The patient steers an exoskeleton from a small remote on the end of the right crutch's hollow grip, and this is the lower half of its case; 60 a year. From the grip's end face and axis: the grip's bore is 23.8 at 17 deep and wider at the mouth, a 2.2 tapping screw comes from below at 12 deep, and the cell's wires come out along the axis; the upper half meets this one at axis height as far as 37 out and 2 lower from 39 on. An end cap closes the case at 47, 40 wide at 22 above the axis and 30 wide at 26 below, with a 2.2 screw 20.5 below, a circuit board rests with its underside 2.6 below the axis, with screws at 7 out and 11 to each side, and an 11 mm key sits on each flank at 14 out, its face 19.5 off the middle.

Sixty a year do not pay for a mould, so I print it in PA12 powder and paint it to match the upper half.

The shell is 2 thick and follows the cap's outline. Half a spigot, 23.6 across and 17 long, goes into the grip. The grip's screw bites into a 1.7 pilot hole there and holds the remote. A channel of 10 through the spigot lets the wires pass.

Two posts of 5 take the board's screws near the grip. They run to 22 below the axis, into the shell's curved corner, and join it over about 19 mm², nearly a post's section of 20. If they ended at 20 below, they would hang on the shell by their outer edge alone, with about 6 mm², and a plug's push could break them off. Any deeper than 22, they would come through the shell's outside. Two plain rests of 4 stand at 36 out, so that the board does not bend when a plug is pushed in at the cap's end.

A block 6 long at the open end takes the cap's lower screw.

Each flank carries the lower half of a raised ring, 17 across with an 11 bore, which surrounds the key.

CAD program (OpenSCAD, mm):

```openscad
// Remote bottom.

$fn = 96;

SMALL_PILOT = 1.7;
GRIP_SPIGOT = 23.6;
SPIGOT_L = 17;
GRIP_SCREW_X = -12;
REMOTE_L = 47;
REMOTE_WALL = 2;
REMOTE_KEY_X = 14;
KEY_Y = 19.5;
REMOTE_SECTION = [[15, -26, 11], [20, 22, 13], [-20, 22, 13], [-15, -26, 11]];  // y, z, radius
REMOTE_SCREW = [0, -20.5];  // y, z
REMOTE_BOARD_Z = -2.6;
REMOTE_BOARD_HOLES = [[7, -11], [7, 11]];
REMOTE_RESTS = [[36, -6], [36, 6]];
eps = 0.01;

function unit(v) = v / norm(v);
function xy(c) = [c[0], c[1]];

// Points of the arc that rounds a corner, counterclockwise.
function rounded_corner(before, corner, after, radius, steps = 32) =
    let (
        a = unit(before - corner),
        b = unit(after - corner),
        half = acos(a * b) / 2,
        centre = corner + unit(a + b) * radius / sin(half),
        start = corner + a * radius / tan(half) - centre,
        from = atan2(start[1], start[0]),
        sweep = 180 - 2 * half
    )
    [for (i = [0 : steps])
        centre + radius * [cos(from + sweep * i / steps), sin(from + sweep * i / steps)]];

// A face from its corners, each [x, y, radius], counterclockwise.
module outline(corners) {
    n = len(corners);
    polygon([
        for (k = [0 : n - 1])
            each rounded_corner(xy(corners[(k + n - 1) % n]), xy(corners[k]),
                                xy(corners[(k + 1) % n]), corners[k][2])
    ]);
}

function remote_section(inset) =
    [for (c = REMOTE_SECTION)
        [c[0] - sign(c[0]) * inset, c[1] - sign(c[1]) * inset, c[2] - inset]];

// Stands a y, z profile or a z-wise solid along x.
module along_x() {
    rotate([90, 0, 90]) children();
}

module boss(d, z0, z1, points = [[0, 0]]) {
    for (p = points)
        translate([p[0], p[1], z0]) cylinder(d = d, h = z1 - z0);
}

module case() {
    difference() {
        along_x() linear_extrude(REMOTE_L) outline(remote_section(0));
        along_x() translate([0, 0, REMOTE_WALL])
            linear_extrude(REMOTE_L - REMOTE_WALL + eps) outline(remote_section(REMOTE_WALL));
    }
}

module screw_block() {
    translate([REMOTE_L - 6, REMOTE_SCREW[0] - 3, -25])
        cube([6, 6, REMOTE_SCREW[1] + 3 + 25]);
}

module bezel() {
    rotate_extrude()
        polygon([[0, 16.2], [8.5, 16.2], [8.5, KEY_Y - 0.7], [8.5 - 2.5, KEY_Y], [0, KEY_Y]]);
}

module at_keys() {
    for (way = [1, -1])
        translate([REMOTE_KEY_X, 0, 0]) rotate([way * 90, 0, 0]) children();
}

intersection() {
    difference() {
        union() {
            case();
            along_x() boss(GRIP_SPIGOT, -SPIGOT_L, REMOTE_WALL / 2);  // spigot in the grip
            screw_block();
            boss(5, -22, REMOTE_BOARD_Z, REMOTE_BOARD_HOLES);  // down into the shell's curved corner, but not through it
            boss(4, -25, REMOTE_BOARD_Z, REMOTE_RESTS);
            at_keys() bezel();  // bezels of the run and mode keys
        }
        along_x() boss(10, -SPIGOT_L - eps, REMOTE_WALL + eps);
        boss(SMALL_PILOT, -20, eps, [[GRIP_SCREW_X, 0]]);
        along_x() boss(SMALL_PILOT, REMOTE_L - 6 - eps, REMOTE_L + eps, [REMOTE_SCREW]);
        boss(SMALL_PILOT, REMOTE_BOARD_Z - 6, REMOTE_BOARD_Z + eps, REMOTE_BOARD_HOLES);
        at_keys() boss(11, 14, KEY_Y + eps);
    }
    // keeps the lower half, with a step down at the far end
    rotate([90, 0, 0])
        linear_extrude(100, center = true)
            polygon([[-20, 0], [-20, -40], [60, -40], [60, -2], [39, -2], [37, 0]]);
}
```
